- Joins a gearmotor's shaft to a plastic wheel. One design serves two places in the robot.
- Shafts: 6 across, with a flat that leaves 5.5 over the last 12. They reach 11 or 14.5 into the hub.
- Wheel A, a gear: 10.2 bore, 16 long, behind a recess 26.6 across and 7 deep.
- Wheel B, a sprocket: two halves, each 12 thick with a 10.2 bore, which must be lined up with each other.
- Both wheels are held by three M3 screws on a 10 radius.
- Torque: 1.6 N m when the track motor stalls, in either direction.
- The wheel must come off without pulling the motor.
- 20 a year, two in each robot.

A plastic wheel set straight on a 6 mm shaft would soon work loose at 1.6 N m, so the torque goes through metal first. I turn the hub from 6061 and ream the bore in the same chucking, which keeps the wheel true to the shaft.

A spigot 10 mm across and 16 mm long centres the wheel. It fills the gear's bore, and in the sprocket it passes through one half and 4 mm into the other, lining them up.

The flange is 26 mm across and 8 mm thick. Its three M3 threads carry 1.6 / (3 × 0.010) = 53 N each. An M4 set screw, 4.5 mm from the flange's face, bears on the flat of either shaft. It enters midway between two of the M3 holes. Its grip at full stall still has to be tested.

The model, in build123d:

```python
"""Hub."""

import math
from build123d import *

RIGHT = (1, 0, 0)
UP = (0, 0, 1)
HANGS = (Align.CENTER, Align.CENTER, Align.MAX)


def sin(degrees):
    return math.sin(math.radians(degrees))


def cos(degrees):
    return math.cos(math.radians(degrees))


def facing(x, y, z, way):
    """A place whose z points that way: out of the work for a screw, a nut or a hole."""
    return Plane((x, y, z), z_dir=way).location


def ring_of(count, radius, z, way=UP, start=0):
    return [facing(radius * cos(start + 360 * k / count), radius * sin(start + 360 * k / count), z, way) for k in range(count)]


SHAFT_D = 6
HUB_D, HUB_T, SPIGOT_D, SPIGOT_L, HUB_RING, SET_Z = 26, 8, 10, 16, 10, 4.5
HUB = SHAFT_D, [(HUB_D, HUB_T), (SPIGOT_D, SPIGOT_L)]
BREAK = 0.3  # chamfer on turned edges


def outline(*corners):
    """A closed outline through corners (u, v) or (u, v, radius)."""
    with BuildSketch() as shape:
        Polygon(*[corner[:2] for corner in corners], align=None)
        for u, v, *radius in corners:
            if radius:
                fillet(shape.vertices().sort_by_distance((u, v, 0))[0], *radius)
    return shape.sketch


def section(*corners):
    """Half a section (radius, z), to be revolved about z."""
    return Plane.XZ * outline(*corners)


def holes(places, d, depth, lead=0):
    with Locations(*places):
        Cylinder(d / 2, depth, align=HANGS, mode=Mode.SUBTRACT)
        if lead:
            Cone(d / 2, d / 2 + lead, lead, align=HANGS, mode=Mode.SUBTRACT)


def bush(bore, steps):
    corners, z = [(bore / 2, 0)], 0
    for d, length in steps:
        corners += [(d / 2, z), (d / 2, z + length - BREAK), (d / 2 - BREAK, z + length)]
        z += length
    with BuildPart() as piece:
        revolve(section(*corners, (bore / 2, z)), Axis.Z)
    return piece.part


HUB_HOLES = ring_of(3, HUB_RING, HUB_T, UP, 60)

with BuildPart() as hub:
    add(bush(*HUB))
    holes(HUB_HOLES, 3, HUB_T)
    holes([facing(HUB_D / 2, 0, SET_Z, RIGHT)], 4, HUB_D / 2)

result = hub.part
```
